This box holds an 800 V inverter on the end of a car drive's gear cover. Positions (x,y) are mm from the axle; h is the height above the cover's posts.

- M8 posts: (45,94), (45,-56), (116,-100), (250,-100); under the box (315,84), (315,-12).
- Phase bushings, 20 mm, O-rings at h5: (287,8), (287,36), (287,64).
- Battery header, on the posts' side at h0: (390,40), pins 26 apart in x, M5 at 56x44.
- Cold plate at h21: 146x222, centre (196,36), M5 at 134x64 and 134x192; two banks of fins, 15 deep.
- Coolant, 2 bar: 16 mm spigot feet, (174,-94), (218,-94), h12.
- At h18: capacitor 48x250, reaching down to h6, centre (92,63), M5 (82,-68), (104,-68), (123,166); M4 for small units (287,-18), (287,90), (278,121), (360,121), (300,-56), (336,40).
- Noise core: (288,165.5), underside h37.5.
- Service opening 50x26: (174,219), h34, facing up, M5 at x±34.
- Lid at h72, following your outline.
- IP67; 150,000 a year.

So many seats at different heights, at 150,000 a year, call for a die casting in A380. Slides form the service neck and the coolant bosses. Walls are 4.5 mm and the floor 4 mm. The seats towards the gear cover stand 1 mm proud, so the mill skims only those.

The coolant trough is cast into the floor, 84 x 200 mm and 16 mm deep, which leaves 1 mm under the fins. A wall between the fin banks stops about 16 mm short of the far end, so coolant runs out along one bank and back along the other. A milled O-ring groove surrounds the trough. Pressure lifts the cold plate with 0.2 x 90 x 206 = 3.7 kN, or 460 N for each of its eight threads.

Four posts lie outside, and take gusseted ears. The other two bolts pass through the floor, where recesses of 14 x 1.5 mm hold O-rings.

At the phase bushings the floor thickens to 11 mm, to surround their seals.

CAD program (build123d, mm):

```python
"""Inverter housing. x and y count from the axle, and y points up in the car. The faces of the cover's posts, h0, lie at z = -66,
and z falls toward the lid: h = -66 - z."""

import math
from functools import cache
from build123d import *

def polar(radius, angle, about=(0, 0)):
    return about[0] + radius * math.cos(math.radians(angle)), about[1] + radius * math.sin(math.radians(angle))


AXIS = (0, 0)
MOTOR = (190, 36)
RIB = 4.5
DRAFT = 1.5
CLEARANCE_HOLE = {3: 3.4, 4: 4.5, 5: 5.5, 6: 6.6, 8: 9, 10: 11, 12: 13.5}
PITCH = {3: 0.5, 4: 0.7, 5: 0.8, 6: 1, 8: 1.25, 10: 1.5, 12: 1.5, 16: 1.5, 20: 1.5}
BORE_STOCK = 0.4
FACE_STOCK = 0.5
CHAMFER = 0.8
CAST_ROOT = 1
TIGHT_ROOT = 0.8
GASKET_GROOVE = (2.5, 2.4)
SPIGOT_FOOT_D = 16
PHASE_RODS = [(97, y) for y in (-28, 0, 28)]
PHASE_HOLES, BUSHING_D = [(MOTOR[0] + x, MOTOR[1] + y) for x, y in PHASE_RODS], 20
INVERTER_Z, INVERTER_FLOOR_Z, INVERTER_RIM_Z, INVERTER_PAD = -66, -71, -138, 1
RIM_OUT = 1.5
RIM_IN = 3
INVERTER_OUTLINE = [(59, -86, 14), (312, -86, 22), (352, -18, 15), (444, -18, 9), (426, 108, 9), (398, 108, 6),
                    (341, 203, 22), (59, 203, 14)]
LID_SCREWS = [(54, -30), (54, 50), (54, 184), (122, 208), (230, 208), (318, 208), (376, 154), (435, 78), (445, 10),
              (372, -23), (290, -91), (196, -91), (80, -91), (54, 122)]
INVERTER_EARS, INVERTER_INNER_BOLTS = [(45, 94), (45, -56), (116, -100), (250, -100)], [(315, 84), (315, -12)]
INVERTER_FOOT, SEALED_POST_R, POST_RECESS = 6.5, 10.5, (14, 1.5)
FLOOR_RIBS = [[(294, 12), (362, 18)], [(293, 39), (362, 62)], [(418, 18), (434, 18)], [(390, 21), (390, -14)],
              [(390, 59), (390, 110)], [(244, 121), (385, 121)]]
SERVICE_NECK = (174, 219, -100)
SERVICE_SIZE = (88, 44)
SERVICE_OPENING = (50, 26)
SERVICE_SCREW_X = 34
MODULE_X, MODULE_PITCH = 196, 64
MODULES = [(MODULE_X, MOTOR[1] + k * MODULE_PITCH) for k in (-1, 0, 1)]
MODULE_HEIGHT = 17
COLD_PLATE, COLD_PLATE_Z, TROUGH, SEAL_LAND, TROUGH_GROOVE = (146, 222, 8), -87, (84, 200), 6, (3, 2)
COLD_FIN_ENDS = (-76, 82)
COLD_PLATE_SCREWS, PILLARS = (134, 64), (134, 192)
COOLANT_PORTS, COOLANT_Y, COOLANT_Z, COOLANT_SEAT_DEPTH = [(-22, 0), (22, 0)], -94, -78, 10
BAR_Z = COLD_PLATE_Z - COLD_PLATE[2] - MODULE_HEIGHT
BAR = 4
CAPACITOR_SCREWS = [(82, -68), (104, -68), (123, 166)]
HEADER = (390, 40)
HEADER_SCREWS = (56, 44)
PIN_PITCH = 26
PLUS_BAR = [(HEADER[0] + PIN_PITCH / 2, HEADER[1]), (HEADER[0] + PIN_PITCH / 2, 60), (331, 178), (80, 178)]
MINUS_BAR = [(HEADER[0] - PIN_PITCH / 2, HEADER[1]), (HEADER[0] - PIN_PITCH / 2, 54), (317, 153), (104, 153)]
NOISE_CORE, NOISE_CORE_WINDOW, NOISE_CORE_BUILD, NOISE_CORE_WIDTH = (288, 165.5), (49, 9), 6, 20
SENSOR_Z = -84
SENSOR_EARS = 108
RESISTOR = (300, -56)
BACKUP = (319, 121)
BACKUP_EARS = [(-41, 0), (41, 0)]
INTERLOCK_TIE = (336, 40)


def outline(corners):
    """A face through corners (x, y), or (x, y, radius) where they are rounded."""
    points, runs, edges = [Vector(c[0], c[1]) for c in corners], [], []
    for k, (corner, point) in enumerate(zip(corners, points)):
        radius = corner[2] if len(corner) > 2 else 0
        if not radius:
            runs.append([point])
            continue
        back, on = (points[k - 1] - point).normalized(), (points[(k + 1) % len(points)] - point).normalized()
        half = math.acos(back.dot(on)) / 2
        reach, rise = radius / math.tan(half), radius / math.sin(half) - radius
        runs.append([point + back * reach, point + (back + on).normalized() * rise, point + on * reach])
    for run, following in zip(runs, runs[1:] + runs[:1]):
        if len(run) == 3:
            edges.append(Edge.make_three_point_arc(*run))
        edges.append(Edge.make_line(run[-1], following[0]))
    return Face(Wire(edges))


def belt(circles, grow=0):
    """The face inside a belt that runs anticlockwise round circles (x, y, radius); a negative radius bends it in."""
    wheels, spans, edges = [(Vector(x, y), r + grow) for x, y, r in circles], [], []
    for (a, ra), (b, rb) in zip(wheels, wheels[1:] + wheels[:1]):
        out = (b - a).normalized().rotate(Axis.Z, -math.degrees(math.acos((ra - rb) / (b - a).length)))
        spans.append((a + out * ra, b + out * rb))
    for (start, end), following in zip(spans, spans[1:] + spans[:1]):
        edges += [Edge.make_line(start, end), Edge.make_tangent_arc(end, end - start, following[0])]
    return Face(Wire(edges))


def disc(radius, at=AXIS):
    return Face(Wire.make_circle(radius, Plane(origin=(*at, 0))))


def oblong(length, width, radius=0, at=AXIS):
    return outline([(x, y, radius) for x, y in corners_of((length, width), at)])


def corners_of(size, at=AXIS):
    return [(at[0] + i * size[0] / 2, at[1] + j * size[1] / 2) for i, j in ((-1, -1), (1, -1), (1, 1), (-1, 1))]


def strip(start, end, width=RIB):
    return belt([(*start, width / 2), (*end, width / 2)])


def arch(width, foot):
    """Round about the origin, with flanks that spread toward y = foot."""
    top, spread = math.copysign(width / 2, -foot), abs(foot) * math.tan(math.radians(2 * DRAFT))
    return outline([(width / 2 + spread, foot), (width / 2 - 0.3, top, width / 2 - 0.5), (0.3 - width / 2, top, width / 2 - 0.5),
                    (-width / 2 - spread, foot)][::1 if foot < 0 else -1])


def grown(face, by):
    return Face(face.outer_wire().offset_2d(by))


def region(faces, less=()):
    with BuildSketch() as sketch:
        add(list(faces))
        if less:
            add(list(less), mode=Mode.SUBTRACT)
    return sketch.faces()


def blended(faces, radius):
    """Faces merged into one, with the nooks between them rounded."""
    return grown(grown(region(faces)[0], radius), -radius)


def rounded(face, radius):
    """The face with round corners; edges too short for the radius vanish in it."""
    if min(edge.length for edge in face.edges()) > 2 * radius:
        return face.fillet_2d(radius, face.vertices())
    return grown(grown(face, -radius), radius)


def cells(field, ribs, radius=2.5):
    """The pockets that ribs leave in a field, with round corners."""
    wide = [cell for cell in region(field, ribs) if 2 * cell.area / cell.outer_wire().length > 1.2 * radius]
    return [rounded(cell, radius) for cell in wide]


def prism(face, foot, tip, draft=0, edge=0, true_at=None):
    """A face drawn from level foot to level tip. It narrows toward the tip by draft, where its edge may be rounded,
    and has the face's size at the tip, or at level true_at."""
    way = Vector(0, 0, math.copysign(1, tip - foot))
    solid = Solid.extrude(face.translate((0, 0, foot)), (0, 0, tip - foot))
    if draft:
        sides = solid.faces().filter_by(Plane.XY, reverse=True)
        solid = solid.draft(sides, Plane((0, 0, tip if true_at is None else true_at), z_dir=way), draft)
    if edge:
        solid = solid.fillet(edge, solid.faces().filter_by(Plane.XY).sort_by(Axis((0, 0, 0), way))[-1].edges())
    return solid


def listed(*items):
    return [one for item in items for one in (item if isinstance(item, list) else [item])]


def pad(faces, foot, tip, draft=0, edge=0, on=Plane.XY):
    """Bosses, ribs or plates that have the faces' size at their tip."""
    return [prism(face, foot, tip, draft, edge).move(on.location) for face in listed(faces)]


def pocket(faces, mouth, floor, draft=0, edge=0, on=Plane.XY):
    """Pockets that have the faces' size at their mouth."""
    return [prism(face, mouth, floor, draft, edge, true_at=mouth).move(on.location) for face in listed(faces)]


def bosses(places, radius, foot, tip, draft=DRAFT, edge=0, on=Plane.XY):
    return pad([disc(radius, place) for place in places], foot, tip, draft, edge, on)


def holes(places, diameter, mouth, floor, on=Plane.XY):
    return pocket([disc(diameter / 2, place) for place in places], mouth, floor, on=on)


def cored(places, diameter, mouth, floor, on=Plane.XY, draft=DRAFT):
    """The tapered leads that pins of the die leave for a tool of that diameter."""
    return pocket([disc(diameter / 2 - min(BORE_STOCK, diameter / 20), place) for place in places], mouth, floor, draft, on=on)


def tap_leads(places, size, mouth, way, on=Plane.XY):
    """Cored holes for threads, two and a half diameters deep; way is the sign of the direction into the metal."""
    diameter = size - PITCH[size]
    return cored(places, diameter, mouth - way * FACE_STOCK, mouth + way * 2.5 * diameter, on)


def faced(level, way, on=Plane.XY):
    """The stock that a face mill takes off; way is the sign of the direction out of the metal."""
    return pad(oblong(1000, 500), level, level + 2 * FACE_STOCK * way, on=on)


def band(line, width):
    """The strip along the rim of a face."""
    return region([grown(line, width / 2)], [grown(line, -width / 2)])


def turned(profile, at=AXIS):
    """Corners (radius, z) or (radius, z, fillet), revolved about an axis along z."""
    section = Plane(origin=(*at, 0), x_dir=(1, 0, 0), z_dir=(0, -1, 0)) * outline(profile)
    return Solid.revolve(section, 360, Axis((*at, 0), (0, 0, 1)))


def join(*features):
    add(listed(*features))


def cut(*features):
    add(listed(*features), mode=Mode.SUBTRACT)


def blend(radius, *features, mode=Mode.ADD):
    """Joins the features, or cuts them from a core, and rounds the corners at their roots."""
    add(listed(*features), mode=mode)
    fillet(edges(Select.NEW), radius)


def stepped(start, steps, lead_in=0):
    """The profile of a shaft or bore from level start through steps (diameter, to level); lead_in widens the mouth."""
    profile, level = [(0, start)], start
    for diameter, end in steps:
        profile += [(diameter / 2, level), (diameter / 2, end)]
        level = end
    if lead_in:
        radius, way = steps[0][0] / 2, math.copysign(1, level - start)
        profile[1:2] = [(radius + lead_in, start), (radius, start + way * abs(lead_in))]
    return [*profile, (0, level)]


def bore(at, mouth, steps, lead_in=CHAMFER):
    return turned(stepped(mouth, steps, lead_in), at)


def facing(origin, angle):
    """A plane whose z points at that angle in the xy plane, and whose y runs along the program's z."""
    return Plane(origin=origin, x_dir=(*polar(1, angle + 90), 0), z_dir=(*polar(1, angle), 0))


def shifted(places, by):
    return [(x + by[0], y + by[1]) for x, y in places]


SERVICE_SEAT = facing(SERVICE_NECK, 90)
SERVICE_SCREWS = [(-SERVICE_SCREW_X, 0), (SERVICE_SCREW_X, 0)]
COOLANT_SEAT = facing((MODULE_X, COOLANT_Y, COOLANT_Z), -90)
SENSOR_SCREWS = [(PHASE_HOLES[1][0], PHASE_HOLES[1][1] + side * SENSOR_EARS / 2) for side in (-1, 1)]
BACKUP_SCREWS = shifted(BACKUP_EARS, BACKUP)
COLD_PLATE_POSTS = corners_of(COLD_PLATE_SCREWS, MODULES[1]) + corners_of(PILLARS, MODULES[1])
HEADER_PINS = shifted([MINUS_BAR[0], PLUS_BAR[0]], (-HEADER[0], -HEADER[1]))
EAR_PLANES = [Plane((*ear, 0), (1, 0, 0) if ear[0] < INVERTER_OUTLINE[0][0] else (0, 1, 0)) for ear in INVERTER_EARS]  # x to the wall
LID_TAPS = (LID_SCREWS, 5, INVERTER_RIM_Z, INVERTER_RIM_Z + 12.5)
COLD_PLATE_TAPS = (COLD_PLATE_POSTS, 5, COLD_PLATE_Z, COLD_PLATE_Z + 12)
CAPACITOR_TAPS = (CAPACITOR_SCREWS, 5, SENSOR_Z, SENSOR_Z + 11)
SENSOR_TAPS = ([*SENSOR_SCREWS, *BACKUP_SCREWS, RESISTOR, INTERLOCK_TIE], 4, SENSOR_Z, SENSOR_Z + 10)
HEADER_TAPS = (corners_of(HEADER_SCREWS, HEADER), 5, INVERTER_Z, INVERTER_Z - 13.5)
SERVICE_TAPS = (SERVICE_SCREWS, 5, 0, -12)
BUSHING_SEAT_Z = INVERTER_Z - 11


def inverter_line(grow):
    return grown(outline(INVERTER_OUTLINE), grow)


def trough_seal_line():
    return grown(oblong(*TROUGH, 6), SEAL_LAND / 2)


def service_seal_line():
    return grown(oblong(*SERVICE_OPENING, 6), SEAL_LAND / 2)


def header_flange():
    return oblong(HEADER_SCREWS[0] + 16, HEADER_SCREWS[1] + 16, 8)


def ear_room():
    """What lies between the flanks of an ear's pad on the wall."""
    return pad(oblong(36, 30, 0, (-3, 0)), INVERTER_RIM_Z - FACE_STOCK, INVERTER_Z + FACE_STOCK, 1)[0]


def inverter_ear():
    """A foot between two gussets, on a pad of the wall."""
    top, foot_z, rim_z = INVERTER_Z + FACE_STOCK, INVERTER_Z - INVERTER_FOOT, INVERTER_RIM_Z - FACE_STOCK
    gusset = Plane.XZ * outline([(-11, top), (-11, foot_z), (-2, foot_z), (14, foot_z - 34), (20, foot_z - 34), (20, top)])
    wall_pad = Plane.XZ * outline([(10.8, top), (12, rim_z), (20, rim_z), (20, top)])
    with BuildPart() as ear:
        join(pocket(outline([(-10.5, -13.5, 10), (19, -13.5), (19, 13.5), (-10.5, 13.5, 10)]), top, rim_z, 1))
        extrude(gusset, 15, both=True, mode=Mode.INTERSECT)
        cut(pad(oblong(30, 19.8, 2), rim_z, foot_z, 1, TIGHT_ROOT))
        join(extrude(wall_pad, 20, both=True, mode=Mode.PRIVATE) & ear_room())
    return ear.part


def bushing_seats():
    return blended([disc(BUSHING_D / 2 + 4.5, hole) for hole in PHASE_HOLES], 3)


def inverter_room():
    """The core of the housing, round the coolant trough, posts and ribs."""
    root_z, seat_z = INVERTER_FLOOR_Z + 1, COLD_PLATE_Z - FACE_STOCK
    cradles = [oblong(NOISE_CORE_WIDTH, 4, 1.5, (NOISE_CORE[0], NOISE_CORE[1] + y)) for y in (-14, 14)]
    core_z = BAR_Z - BAR / 2 + NOISE_CORE_WINDOW[1] / 2 + NOISE_CORE_BUILD
    ducts, collars = ([arch(width, root_z - COOLANT_Z).translate(port) for port in COOLANT_PORTS] for width in (17, 21))
    with BuildPart() as room:
        join(pocket(inverter_line(-RIM_IN), INVERTER_RIM_Z - FACE_STOCK, INVERTER_FLOOR_Z, 1, 2))
        blend(
            CAST_ROOT,
            pad(grown(oblong(*TROUGH, 6, MODULES[1]), SEAL_LAND), root_z, seat_z, DRAFT),
            bosses(COLD_PLATE_POSTS, 5, root_z, seat_z),
            pad(bushing_seats(), root_z, BUSHING_SEAT_Z, 3),
            bosses(INVERTER_INNER_BOLTS, 9.5, root_z, INVERTER_Z - INVERTER_FOOT, 5),
            bosses([*CAPACITOR_SCREWS, *SENSOR_SCREWS, *BACKUP_SCREWS, INTERLOCK_TIE], 5, root_z, SENSOR_Z),
            bosses(corners_of(HEADER_SCREWS, HEADER), 5, root_z, INVERTER_Z - 19, DRAFT, 2),
            pad(oblong(14, 21, 3, (RESISTOR[0], RESISTOR[1] + 5.5)), root_z, SENSOR_Z, DRAFT),
            pad(cradles, root_z, core_z, DRAFT),
            mode=Mode.SUBTRACT,
        )
        blend(CAST_ROOT, pad([strip(*rib, 3) for rib in FLOOR_RIBS], root_z, INVERTER_FLOOR_Z - 4.5, 3, 1),
              pad(ducts, -10, -27, on=COOLANT_SEAT), mode=Mode.SUBTRACT)
        blend(CAST_ROOT, pad(collars, -10, -15, on=COOLANT_SEAT), mode=Mode.SUBTRACT)
    return room.part


@cache
def inverter_housing_casting():
    """The coolant runs out along one side of the trough's middle wall, and back along the other."""
    rim_z, pad_z, back_z = INVERTER_RIM_Z - FACE_STOCK, INVERTER_Z + FACE_STOCK, INVERTER_Z - INVERTER_PAD
    floor_z, seat_z = INVERTER_FLOOR_Z, COLD_PLATE_Z - FACE_STOCK
    middle_wall = strip((MODULE_X, COOLANT_Y), (MODULE_X, MOTOR[1] + COLD_FIN_ENDS[1]), 4)
    neck = blended([grown(service_seal_line(), SEAL_LAND / 2), *(disc(5, screw) for screw in SERVICE_SCREWS)], 3)
    at_header, ear, inside = Plane((*HEADER, 0)), inverter_ear(), inverter_line(-RIM_IN).outer_wire()
    lugs = [strip(screw, tuple(inside.closest_points(screw)[0])[:2], 10) for screw in LID_SCREWS]
    with BuildPart() as casting:
        join(pocket(inverter_line(RIM_OUT), rim_z, back_z, 1, 4))
        blend(2, pad(lugs, rim_z, INVERTER_RIM_Z + 17, DRAFT, 2))
        blend(
            CAST_ROOT,
            pad(neck, -18, FACE_STOCK, DRAFT, on=SERVICE_SEAT),
            bosses(COOLANT_PORTS, 10.5, -13, 0, 1, on=COOLANT_SEAT),
            # Pads that are faced
            pad([bushing_seats(), *(disc(SEALED_POST_R, bolt) for bolt in INVERTER_INNER_BOLTS)], floor_z, pad_z, 5),
            pad(header_flange(), floor_z, pad_z, 5, on=at_header),
        )
        join([plane * ear for plane in EAR_PLANES])
        cut(
            inverter_room(),
            pocket(cells([oblong(*TROUGH, 0, MODULES[1])], [middle_wall], 6), seat_z, floor_z, DRAFT, CAST_ROOT),
            pocket(oblong(20, TROUGH[1] - 1, 0, MODULES[1]), seat_z, COLD_PLATE_Z + 0.8),
            pocket(oblong(10, 10, 2, (RESISTOR[0], RESISTOR[1] + 8.5)), back_z, SENSOR_Z + 4, 3, 1),
            pocket([disc(4, post) for post in COLD_PLATE_POSTS], back_z, back_z - 2.5, 20, CAST_ROOT),
            pocket(strip(*HEADER_PINS, 24), pad_z, floor_z, 3, on=at_header),
            pocket(oblong(*SERVICE_OPENING, 6), FACE_STOCK, -22, DRAFT, on=SERVICE_SEAT),
            # Cored holes
            coolant_cores(),
            cored(PHASE_HOLES, BUSHING_D, pad_z, BUSHING_SEAT_Z),
            bosses(INVERTER_EARS + INVERTER_INNER_BOLTS, CLEARANCE_HOLE[8] / 2, INVERTER_Z - INVERTER_FOOT, pad_z, 3),
            tap_leads(LID_SCREWS, 5, INVERTER_RIM_Z, 1),
            tap_leads(COLD_PLATE_POSTS, 5, COLD_PLATE_Z, 1),
            tap_leads(CAPACITOR_SCREWS, 5, SENSOR_Z, 1),
            tap_leads(SENSOR_TAPS[0], 4, SENSOR_Z, 1),
            tap_leads(corners_of(HEADER_SCREWS, HEADER), 5, INVERTER_Z, -1),
            tap_leads(SERVICE_SCREWS, 5, 0, -1, on=SERVICE_SEAT),
        )
    return casting.part


def coolant_cores():
    seat_r, depth = SPIGOT_FOOT_D / 2 - BORE_STOCK, COOLANT_SEAT_DEPTH
    core = [(0, 0), (seat_r, 0), (seat_r - 0.3, -depth), (5.6, -depth), (5, -32), (0, -32)]
    return [COOLANT_SEAT * turned(core, port) for port in COOLANT_PORTS]


@cache
def make_inverter_housing():
    with BuildPart() as housing:
        add(inverter_housing_casting(), clean=False)
        cut(
            # Rim, pads, and the seats of cold plate and service cover
            faced(INVERTER_RIM_Z, -1), faced(INVERTER_Z, 1),
            pocket(oblong(*COLD_PLATE[:2], 0, MODULES[1]), COLD_PLATE_Z - 1, COLD_PLATE_Z),
            pocket(oblong(*SERVICE_SIZE), 1, 0, on=SERVICE_SEAT),
            # Bores, threads and grooves
            [bore(hole, INVERTER_Z, [(BUSHING_D, SENSOR_Z)]) for hole in PHASE_HOLES],
            holes(*LID_TAPS), holes(*COLD_PLATE_TAPS), holes(*CAPACITOR_TAPS), holes(*SENSOR_TAPS), holes(*HEADER_TAPS),
            holes(*SERVICE_TAPS, on=SERVICE_SEAT),
            holes(INVERTER_INNER_BOLTS, POST_RECESS[0], INVERTER_Z, INVERTER_Z - POST_RECESS[1]),
            pocket(band(trough_seal_line().translate(MODULES[1]), TROUGH_GROOVE[0]), COLD_PLATE_Z, COLD_PLATE_Z + TROUGH_GROOVE[1]),
            pocket(band(service_seal_line(), GASKET_GROOVE[0]), 0, -GASKET_GROOVE[1], on=SERVICE_SEAT),
            holes(COOLANT_PORTS, SPIGOT_FOOT_D, 0, -COOLANT_SEAT_DEPTH - 0.5, on=COOLANT_SEAT),
        )
    return housing.part


result = make_inverter_housing()
```
